When a child pushes a motorised toy along, a clutch on each wheel axle has to give way before the gears do: it must carry 0.05 N m and slip at about 0.1 N m. This part turns with the axle and faces the output gear, which runs loose and is pressed toward it by a 10.8 N spring, which gains 3.5 N for each millimetre that the gear is pushed back; the gear's face can be shaped to match, between radii of 3.5 and 7 mm. From that face, where the steel axle steps from 5 mm down to a knurled 4 mm seat, a fixed bearing 7.4 mm across begins at 3.85 mm; the faces are greased, with friction of about 0.2, and 60,000 are needed a year.

A flat friction face of this size would slip at about 0.2 × 10.8 × 5.25 = 11 N mm, a tenth of what is asked. So I use eight ramped teeth, 0.7 mm high, with flanks 50 degrees from the axle's direction. They reach from 3.7 to 6.8 mm, inside the gear's pockets. With friction, such a flank turns the axial force into 1.25 times as much round the axle. Each tooth is as wide at its outer end as at its inner one, so once it turns in its pocket only the outer end bears, at 6.8 mm: slip starts at 10.8 × 1.25 × 6.8 = 92 N mm. To let the teeth out, the gear backs off 0.7 mm, which raises the spring to 13.2 N and the torque to 13.2 × 1.25 × 6.8 = 112 N mm.

Steeper flanks, at 40 degrees, would let go too late: their factor is 1.8, and the torque would rise to 13.2 × 1.8 × 6.8 = 162 N mm, some 60% over the 0.1 N m asked. At 50 degrees the teeth, 2 mm wide at the root, are still 0.33 mm wide at their tips. The pockets need the same flanks, so I ask the gear's designer to lay them at 50 degrees too, 0.7 mm deep and 2 mm wide at the mouth.

Behind the teeth is a disc of 14 by 1.6 mm, and a hub that ends at 3.7 mm, 0.15 mm short of the bearing. The bore is 3.96 mm, 1% under the knurled seat, and the disc is pressed on until it stops on the axle's shoulder, which sets the spring's length.

Acetal slides well and springs back after each slip. It is moulded, with the hub in one half of the tool and the teeth in the other.

The part in OpenSCAD (millimetres):

```openscad
// Clutch disc.

$fn = 96;

RIB_DRAFT = 0.6;  // degrees, on ribs, bosses and core pins
PLAY = 0.2;  // running play between mouldings
KNURL_STRAIN = 0.01;  // how much smaller a hub is moulded than its knurled seat
DOG_COUNT = 8;
DOG_H = 0.7;
DOG_W = 2;
JOURNAL_D = 4;
HUB_WALL = 1.7;
DISC_T = 1.6;
DISC_D = 14;
DISC_HUB_L = 3.7;
MOUTH = 0.2;
eps = 0.01;

// The bore of a hub that is pressed on a knurled seat.
function on_knurl(d) = d * (1 - KNURL_STRAIN);

// The ring of ramped teeth of a slip clutch, hanging from z = 0.
module dogs(inner, outer) {
    tip = DOG_W / 2 - DOG_H * tan(50);  // flanks 50 degrees from the axle's direction, as in the gear's pockets, slip at about 0.1 N m
    for (k = [0 : DOG_COUNT - 1])
        rotate(360 * k / DOG_COUNT)
            translate([inner, 0, 0])
                rotate([90, 0, 90])
                    linear_extrude(outer - inner)
                        polygon([
                            [-DOG_W / 2, eps], [-DOG_W / 2, 0], [-tip, -DOG_H],
                            [tip, -DOG_H], [DOG_W / 2, 0], [DOG_W / 2, eps]
                        ]);
}

// The disc and its drafted hub, with a lead-in at the foot of the bore.
module body() {
    bore_r = on_knurl(JOURNAL_D) / 2;
    hub_r = JOURNAL_D / 2 + HUB_WALL;
    rotate_extrude()
        polygon([
            [bore_r + MOUTH, 0],
            [DISC_D / 2, 0],
            [DISC_D / 2, DISC_T],
            [hub_r + (DISC_HUB_L - DISC_T) * tan(RIB_DRAFT), DISC_T],
            [hub_r, DISC_HUB_L],
            [bore_r, DISC_HUB_L],
            [bore_r, MOUTH]
        ]);
}

union() {
    body();
    dogs(DISC_D / 4 + PLAY, DISC_D / 2 - PLAY);
}
```
